Design the removable side of a transformer cabinet. One person should be able to fit it, and taking it off must need a tool.

The datum is the middle of the cabinet's side, which is 1,000 mm high. The corner posts leave 608 between them. The panel bears on a sill below and a rail above, whose faces lie 2 behind the posts' outer faces. The sill's top edge is 455 below the middle and the rail's lower edge 455 above it. Both have M5 threads 470 from the middle, one on the centreline and one 250 to each side.

A quarter of the cooling air, 80 m³/h, comes in here at under 1 m/s. It should enter round the coils' lower ends, 278 below the middle. IP20 applies, so nothing 12.5 mm across may pass. Yearly need: 600, with no special tools.

The panel is 605 x 990 mm, which leaves 1.5 mm to each post and laps the sill and the rail by 40 mm. In 1.5 mm DC01 its face ends up 0.5 mm behind the posts' faces. It is turret punched, bent and powder coated.

The long edges turn in 20 mm and stiffen the sheet. These flanges stop short of the panel's ends, because they have to fit between sill and rail. Their lower ends also help with fitting: the panel stands on the sill by them, only 0.5 mm low. The 6.6 mm holes give an M5 screw 0.8 mm of play all round, so all six holes are at the right height.

Air enters through 120 slots of 40 x 6 mm, punched with one tool and centred 300 mm below the middle, beside the coils' lower ends. At 2.32 cm² each they give 279 cm², so 80 m³/h passes at 0.8 m/s.

The part in CadQuery (millimetres):

```python
"""Side panel."""

import cadquery as cq

SKIN = 1.5
SHEET = 2
CLEAR = {3: 3.2, 4: 4.5, 5: 5.5, 6: 6.6, 8: 9, 10: 11, 12: 13.5}  # clearance holes
DEPTH = 700
HEIGHT = 1000
BORDER = 45
RIM = 50
RETURN = RIM - 2 * SHEET  # depth of the corner posts
OPEN_H = HEIGHT - 2 * BORDER
FLANGE = 20
SIDE_W = DEPTH - 2 * RETURN - 3
PANEL_H = HEIGHT - 10
PANEL_SCREW_Z = HEIGHT / 2 - 30
SIDE_SCREWS = (-250, 0, 250)
VENT = (40, 6)
VENT_PITCH = (50, 18)
INLET_Z = -300
SIDE_VENTS = {INLET_Z: (10, 12)}
SIGNS = (-1, 1)

width = SIDE_W
screws = SIDE_SCREWS
vents = SIDE_VENTS

# stood on these flanges, the panel has its holes in line
flanges = (
    cq.Workplane("XY", origin=(0, 0.5 - OPEN_H / 2, -FLANGE))
    .box(width, OPEN_H - 3.5, FLANGE, centered=(True, False, False))
    .edges("|Y and >Z")
    .fillet(2 * SKIN)
    .faces("<Z or <Y or >Y")
    .shell(-SKIN)
)

panel = (
    cq.Workplane("XY", origin=(0, 0, -SKIN))
    .box(width - 4 * SKIN, PANEL_H, SKIN, centered=(True, True, False))
    .union(flanges)
)

for z, counts in vents.items():
    slots = (
        cq.Workplane("XY", origin=(0, z, 0))
        .rarray(*VENT_PITCH, *counts)
        .slot2D(*VENT)
        .extrude(-SKIN)
    )
    panel = panel.cut(slots)

screw_holes = (
    cq.Workplane("XY")
    .pushPoints([(x, s * PANEL_SCREW_Z) for x in screws for s in SIGNS])
    .circle(CLEAR[6] / 2)
    .extrude(-SKIN)
)

result = panel.cut(screw_holes)
```
